On the side of an industrial arm's wrist is a signal socket for the user's tool, and when it is not in use it must be shut off. The socket lies 0.3 mm below a flat pad about 46 mm square, in a recess 23 mm across at the pad's centre. Four M3 threads surround it on a 44 mm circle, at 45° to the pad's sides, and a 1 mm rubber sheet goes between. The cover gets knocks from machine doors and jets of coolant, and users take it off and refit it many times. The arm is built 2,000 times a year.

Knocks and repeated removal call for a stiff metal plate. It is milled from aluminium 6061-T6, tumbled to take off the sharp edges, and painted.

The plate is 42 mm square with 5 mm corners, so it stays about 2 mm inside the pad's edge and nothing catches on it. The rim is 3 mm thick where the screws clamp. A round centre 30 mm across stands 1.5 mm higher. The screw heads, 5.5 mm wide on the 44 mm circle, begin 19.25 mm from the middle and so clear that 15 mm radius.

Four 3.4 mm holes clear the M3 screws. The centre has no hole, so water can reach the socket only past the rubber.

CAD program (CadQuery, mm):

```python
"""Outlet plate."""

import cadquery as cq

CLEARANCE = {2: 2.4, 2.5: 2.9, 3: 3.4, 4: 4.5, 5: 5.5, 6: 6.6, 8: 9, 10: 11}
OUTLET_W = 42
OUTLET_T = 3

plate = (
    cq.Workplane("XY")
    .rect(OUTLET_W, OUTLET_W)
    .extrude(OUTLET_T)
    .edges("|Z")
    .fillet(5)
)
spigot = cq.Workplane("XY").circle(30 / 2).extrude(OUTLET_T + 1.5)
screws = (
    cq.Workplane("XY")
    .polarArray(44 / 2, 45, 360, 4)
    .circle(CLEARANCE[3] / 2)
    .extrude(OUTLET_T)
)

result = plate.union(spigot).cut(screws)
```
